- Keeps dust out of a robot's wiring box, between its rim and a flat lid.
- Datum: the lid's centre. Lid and rim are 146 × 98 mm outside, and the lid's corners have a 4 mm radius.
- The rim is 7 to 9 mm wide, with a round boss of 7 mm radius at each screw.
- Four M5 screws at ±66 and ±41 mm.
- The gap under the lid is 1.6 mm when closed.
- Leads and plugs go in and out through the opening, so it should stay as large as possible.
- Weld shop: dust, traces of oil and grease. The lid is opened for service.
- 200 a year.

A gap of 1.6 mm suits 2 mm sheet, squeezed by a fifth. NBR stands the oil and grease.

The outside follows the lid. The opening is 130 × 82 mm, which leaves a band 8 mm wide, enough to seal on every side. A square-cornered opening would run into the screw holes, since these lie right at its corners. With corners of 20 mm radius the band widens there and leaves about 6 mm of rubber between each 5.5 mm hole and the opening.

The piece is flat, so it is cut by laser from sheet. A punching die would not pay for 200 pieces.

The model, in OpenSCAD:

```openscad
// Lid gasket.

$fn = 96;

GASKET_T = 2;
CLEAR_5 = 5.5;
JBOX_L = 146;
JBOX_H = 98;
eps = 0.01;

function corners(a, b) = [[a, b], [-a, b], [-a, -b], [a, -b]];

LID_HOLES = corners(JBOX_L / 2 - 7, JBOX_H / 2 - 8);

module panel(length, width, radius) {
    hull()
        for (p = corners(length / 2 - radius, width / 2 - radius))
            translate(p) circle(r = radius);
}

module outside() {
    panel(JBOX_L, JBOX_H, 4);
}

module inside() {
    panel(JBOX_L - 16, JBOX_H - 16, 20);
}

module holes() {
    for (p = LID_HOLES)
        translate([p[0], p[1], -eps])
            cylinder(d = CLEAR_5, h = GASKET_T + 2 * eps);
}

difference() {
    linear_extrude(height = GASKET_T) outside();
    translate([0, 0, -eps])
        linear_extrude(height = GASKET_T + 2 * eps) inside();
    holes();
}
```
